Behind a locked hatch in a robot's rear, staff and technicians find the controls for bad days. They need a carrier between two uprights of slotted profile, 30 mm wide, whose slots are 210 mm either side of the hatch's middle and take M4 screws. The hatch clears 268 x 278 mm. From the uprights' faces there is 56 mm out to the closed hatch, and 31 mm inwards.

It holds:

- a tag reader, 110 x 80 mm, M4 feet 122 mm apart
- a battery isolator, 48 x 48, feet 60 apart
- a pull knob, 36 x 30, feet 48 apart
- a circuit board, 110 x 70, M3 holes on 100 x 60
- a snap-in rocker switch with a 30.4 x 22.2 cut-out for 2 mm sheet

Leads drop away below. The knob frees four door latches and may be pulled outwards with 100 N. One per robot, 300 a year.

The rocker switch snaps into 2 mm sheet, so the carrier is a flat 2 mm plate of 5052-H32, 440 x 196 mm, laser cut. Four 5 mm holes at ±210 and ±80 mm meet the uprights' slots.

Reader and isolator sit on the right, board and switch on the left, and the knob low in the middle, all within the hatch's clear width. Hung 30 mm above the hatch's middle, the plate leaves the lower part of the opening free for leads. Press-in nuts and standoffs take the screws, because nobody can hold a nut behind it.

The weak point is the pull. Across 420 mm, 100 N stresses the full section to 10,500 / 131 = 80 MPa on average, and more near the low-set knob; the alloy yields at about 195. It also bows the plate by about 100 × 420³ / (48 × 70,000 × 131) = 17 mm. The knob's body moves with the plate, so its stroke remains. I accept that for an emergency control, subject to a test.

The part in CadQuery (millimetres):

```python
"""Service plate, seen from the hatch. x: to the right, y: up, z: outwards; the origin is in the middle of its outer face,
30 above the hatch's middle and 2 out from the uprights' faces."""

import cadquery as cq

SWITCH_CUT = (22.2, 30.4, 1.6)
LOCK_HOLES = [(x, y) for x in (-50, 50) for y in (-30, 30)]
CASES = {  # bought units: length, width, height, sockets
    "Tag reader": (110, 80, 18, 5), "Isolator": (48, 48, 26, 0), "Latch pull": (36, 30, 20, 0)}
FRAME_X = 210
SERVICE_H = 196
SERVICE_T = 2
SERVICE_SCREWS = [(x, z) for x in (-FRAME_X, FRAME_X) for z in (-80, 80)]
CLINCH = {3: (4.2, 6.3, 1.5), 4: (5.4, 7.9, 2)}  # self-clinching nuts: hole, body, height
BOTH = (1, -1)


def spots(place, points):
    """x and y of points that are given within the place."""
    return [(place[0] + x, place[1] + y) for x, y in points]


def case_feet(name):
    return [(side * (CASES[name][0] / 2 + 6), 0) for side in BOTH]


ON_SERVICE = {"Tag reader": (62, 48), "Isolator": (66, -52), "Latch pull": (-4, -55), "Lock board": (-70, 20), "Brake release": (-35, 76)}
SERVICE_UNITS = ["Tag reader", "Isolator", "Latch pull"]

switch_window = (
    cq.Workplane("XY")
    .box(SWITCH_CUT[1], SWITCH_CUT[0], 4 * SERVICE_T)
    .edges("|Z")
    .fillet(SWITCH_CUT[2])
    .translate((*ON_SERVICE["Brake release"], 0))
)

plate = (
    cq.Workplane("XY")
    .rect(2 * FRAME_X + 20, SERVICE_H)
    .extrude(-SERVICE_T)
    .edges("|Z")
    .fillet(6)
    .faces(">Z")
    .workplane(origin=(0, 0, 0))
    .pushPoints(SERVICE_SCREWS)
    .hole(5)
    .pushPoints([p for name in SERVICE_UNITS for p in spots(ON_SERVICE[name], case_feet(name))])
    .hole(CLINCH[4][0])
    .pushPoints(spots(ON_SERVICE["Lock board"], LOCK_HOLES))
    .hole(CLINCH[3][0])
    .cut(switch_window)
)

result = plate
```
